- Function: the side of a tilting antenna box that holds the tilt servo. The servo's shaft is the box's tilt axis.
- Datum: the tilt axis, at the middle of the wall; x runs up the box.
- Servo: case 39.8 × 19.8 mm, centred 10 mm up from its shaft. It goes in from outside, and four 2.2 mm screws on 48 × 10 mm hold it.
- Front and back plates: 102 mm long, 3 mm thick, outer faces 31 mm apart. Each has two fingers, 12.7 mm long, at x ±32, which must come through to the wall's outer face.
- Load: 0.59 N m with the servo stalled, either way.
- 400 a year; dry outdoor use.

With the shaft on the tilt axis, the servo's opening sits off centre: 40.5 × 20.5 mm, from 10.25 mm below the axis to 30.25 mm above it. The wall is 3 mm plywood, laser cut to 102 × 31 mm so that it ends flush with the front and back plates.

Four 1.5 mm pilots take the screws. They lie 24.5 mm from the pattern's centre, so a stalled servo loads each with about 0.59 / (4 × 0.0245) = 6 N.

Four notches, 12.9 mm long and 3 mm deep, take the plates' fingers. The upper pair overlaps the opening by 4.7 mm of length, and there the wood beside the servo is down from 5.25 to 2.25 mm. The glued fingers fill those notches and carry across the thin place, but the loose wall needs care until it is glued.

CAD program (FreeCAD, mm):

```python
"""Servo wall."""

import FreeCAD as App
import Part
from FreeCAD import Vector

T = 3
PLAY = 0.2  # of a tab in its slot
TAB = 12.7
PILOT = 1.5  # for screws of 2.2
POD_L = 102
POD_D = 31
FINGER_U = 32
SERVO_MID = 10
SERVO_SEAT, SERVO_HOLES = (40.5, 20.5), (48, 10)
BOTH = (-1, 1)
SEAT_HOLES = [(SERVO_MID + a * SERVO_HOLES[0] / 2, b * SERVO_HOLES[1] / 2) for a in BOTH for b in BOTH]


def centred_plate(length, width, x=0, y=0):
    return Part.makeBox(length, width, T, Vector(x - length / 2, y - width / 2, 0))


def pod_wall():
    notches = [centred_plate(TAB + PLAY, 2 * T, a * FINGER_U, b * POD_D / 2) for a in BOTH for b in BOTH]
    return centred_plate(POD_L, POD_D).cut(notches)


# seat of a standard-size servo, its shaft at the wall's middle
seat = [centred_plate(*SERVO_SEAT, x=SERVO_MID)]
seat += [Part.makeCylinder(PILOT / 2, T, Vector(x, y, 0)) for x, y in SEAT_HOLES]
wall = pod_wall().cut(seat)

result = wall.removeSplitter()
Part.show(result)
```
